Keep a 23 kg battery down in its tray when the cart hits a sill; assume a jolt of 1 g, or 226 N upward. Origin: the battery's middle, z from the floor plate.

The battery is 210 mm wide in x and 290 long. It stands on a 2 mm tray floor and its top is at z 217. The tray's sides reach out to x ±108 and are 25 mm high; they take all sideways forces. Two rubber pads, 6 mm thick, go between your part and the battery at x ±80 and should be squeezed by 1 mm. The floor plate has M5 threads at x ±125, y 0. Carrying handles cross the top at y ±90, and plugs stand out of the sides beyond y ±36. The deck's underside is at z 235. The battery must come out with hand tools. Dry, indoors; 60 a year.

A strap over the middle passes between handles and plugs, and two screws free it. It is mild steel flat bar, 40 × 3 mm, bent four times to a hat. Its edges at y ±20 leave 16 mm to the nearest plug.

The underside of the top lies at z 222, which squeezes the 6 mm pads to 5. The top ends at z 225, 10 mm below the deck. The legs stand 218 mm apart inside, so they clear the tray by 1 mm on each side.

The jolt gives 113 N at each pad, 29 mm from a leg: 3.3 N m on a section modulus of 60 mm³, or 55 MPa against a yield of 235, which leaves room for the squeeze of the pads.

The feet reach out to x ±135 and have 5.5 mm holes at ±125. All bends have the same 3 mm inside radius, so one tool makes them. Zinc plating protects the bar, since it isn't painted with the frame.

The part in build123d (millimetres):

```python
"""Battery holder."""

from build123d import *

CLEAR = {3: 3.4, 4: 4.5, 5: 5.5, 6: 6.6, 8: 9, 10: 11}
SKIRT_LOW = 30
FLOOR_T = 5
FLOOR_TOP = SKIRT_LOW + FLOOR_T
BATTERY = (210, 290, 215)
PAN_T = 2
PAN_PLAY = 1
BATTERY_TOP = FLOOR_TOP + PAN_T + BATTERY[2]
HOLDER_W, HOLDER_T, HOLDER_X, HOLDER_SCREW_X = 40, 3, 135, 125
HOLDER_INSIDE = BATTERY[0] / 2 + PAN_PLAY + PAN_T + 1
PAD = (20, 16.8, 6)
PAD_SQUEEZE = 1
HOLDER_TOP = BATTERY_TOP + PAD[2] - PAD_SQUEEZE
ADD, CUT = Mode.ADD, Mode.SUBTRACT
UP = (Align.CENTER, Align.CENTER, Align.MIN)
HOLDER_SCREWS = [(s * HOLDER_SCREW_X, 0) for s in (-1, 1)]


def rod(d, low, high, places=((0, 0),), mode=ADD):
    with Locations(*[(x, y, low) for x, y in places]):
        Cylinder(d / 2, high - low, align=UP, mode=mode)


def area(*points):
    with BuildSketch() as region:
        with BuildLine():
            Polyline(*points, close=True)
        make_face()
    return region.sketch if region.sketch.face().normal_at().Z > 0 else Sketch([-region.sketch.face()])


def bent_strip(points, thickness, radius):
    """A strip that lies left of the line through points, with the same inside radius at each bend."""
    line = [Vector(*p) for p in points]
    ways = [(b - a).normalized() for a, b in zip(line, line[1:])]
    lefts = [Vector(-w.Y, w.X) for w in ways]
    mitres = [lefts[0], *((a + b) / (1 + a.dot(b)) for a, b in zip(lefts, lefts[1:])), lefts[-1]]
    back = [p + m * thickness for p, m in zip(line, mitres)]
    with BuildSketch() as strip:
        add(area(*line, *back[::-1]))
        for k in range(1, len(line) - 1):
            inner, outer = (back[k], line[k]) if ways[k - 1].cross(ways[k]).Z > 0 else (line[k], back[k])
            fillet(strip.vertices().sort_by_distance(inner)[0], radius)
            fillet(strip.vertices().sort_by_distance(outer)[0], radius + thickness)
    return strip.sketch


x, top = HOLDER_INSIDE, HOLDER_TOP - FLOOR_TOP
with BuildPart() as holder:
    with BuildSketch(Plane.XZ):
        add(bent_strip([(-HOLDER_X, 0), (-x, 0), (-x, top), (x, top), (x, 0), (HOLDER_X, 0)], HOLDER_T, HOLDER_T))
    extrude(amount=HOLDER_W / 2, both=True)
    rod(CLEAR[5], 0, HOLDER_T, HOLDER_SCREWS, CUT)

result = holder.part
```
